If a condenser's vent is blocked, its relief valve opens at 1 bar. This line leads the CO2 gas from there to an outlet in the machine's rear wall.

Coordinates in mm, x right, y rearward, z up from the floor.
- Start: a ferrule socket that opens upward, floor at (130, -260, 816), 15 deep, for 6 mm tube.
- End: a like socket that opens downward, floor at (140, 340, 892).
- Other tubes cross the way up to z = 829. A bracket's top is at z = 852 from y = 230 to 270. Valves to the right of x = 143 hang down to z = 866.
- Flow: 1.25 g/s of CO2, with no more than 0.2 bar lost in the line.
- Gas may be cold and carry alcohol vapour.
- It goes into the hood from below, before the hood is set over the bracket and before the lower tubes go in.
- 40 a year.

Both sockets are upright, so the tube rises from the first, runs rearward at one height and rises into the second. That takes only two bends. I put the run at z = 858. Its underside is then 3 mm above the bracket and 26 mm above the highest crossing tube, and its top is 5 mm below the valves. The 10 mm offset in x is taken by a slightly slanted run, which saves two more bends.

The tube is 6 x 1 mm with a 4 mm bore and is about 660 mm long. At 1.25 g/s the gas moves at some 55 m/s and loses roughly 0.15 bar. A 1.8 mm bore would lose some 20 times as much, about 3 bar, which is more than the valve's whole 1 bar.

Annealed 316L bends easily, lets ferrules grip and stands wet alcohol vapour. The bends have a radius of 15 mm on the centre line. That leaves straight ends of 27 and 19 mm, enough for sockets 15 mm deep. It is cut, bent and passivated.

The model, in FreeCAD:

```python
"""Condenser relief tube."""

import math
import FreeCAD as App
import Part
from FreeCAD import Vector

HOOD_Y = 370
HOOD_T = 12
SAFETY_X, SAFETY_Z = 140, 902  # rear outlet of the condenser's relief
BIG_TUBE_D = 6  # 6 mm tube
TUBE_WALL, TUBE_BEND = 1, 15
SOCKET_FLOOR = 10
ELBOW_REACH = 18
INLINE_L = 36
CONDENSER_H = 182
CONDENSER_Z = 570
CONDENSER_TOP_H = 12
COUPLING_PROUD = 6
CONDENSER_X, CONDENSER_Y = 118, -274
CONDENSER = Vector(CONDENSER_X, CONDENSER_Y, CONDENSER_Z)
CONDENSER_LID = CONDENSER + Vector(0, 0, CONDENSER_H + CONDENSER_TOP_H)
CONDENSER_SAFETY = (12, 14)
CONDENSER_RELIEF = CONDENSER_LID + Vector(*CONDENSER_SAFETY, COUPLING_PROUD)


def tube_run(start, end, z):
    """Corners of a tube that leaves both sockets upright and runs at height z."""
    return [start, Vector(start.x, start.y, z), Vector(end.x, end.y, z), end]


LEVEL = 858
SAFETY = Vector(SAFETY_X, HOOD_Y - HOOD_T - ELBOW_REACH, SAFETY_Z - SOCKET_FLOOR)
TRAP = CONDENSER_RELIEF + Vector(0, 0, INLINE_L + SOCKET_FLOOR)


def pipe(corners, d, inside, radius):
    """A bent tube with square bends, its origin at the first corner."""
    corners = [corner - corners[0] for corner in corners]
    edges = []
    start = corners[0]
    for before, corner, after in zip(corners, corners[1:], corners[2:]):
        u = (before - corner).normalize()
        v = (after - corner).normalize()
        bend_start = corner + u * radius
        bend_middle = corner + (u + v) * (radius * (1 - math.sqrt(0.5)))
        bend_end = corner + v * radius
        edges.append(Part.LineSegment(start, bend_start).toShape())
        edges.append(Part.Arc(bend_start, bend_middle, bend_end).toShape())
        start = bend_end
    edges.append(Part.LineSegment(start, corners[-1]).toShape())
    path = Part.Wire(edges)

    outer, inner = [
        path.makePipeShell([Part.Wire(Part.makeCircle(size / 2, corners[0], corners[1]))], True, False)
        for size in (d, inside)
    ]
    return outer.cut(inner)


d = BIG_TUBE_D

result = pipe(tube_run(TRAP, SAFETY, LEVEL), d, d - 2 * TUBE_WALL, TUBE_BEND)
Part.show(result)
```
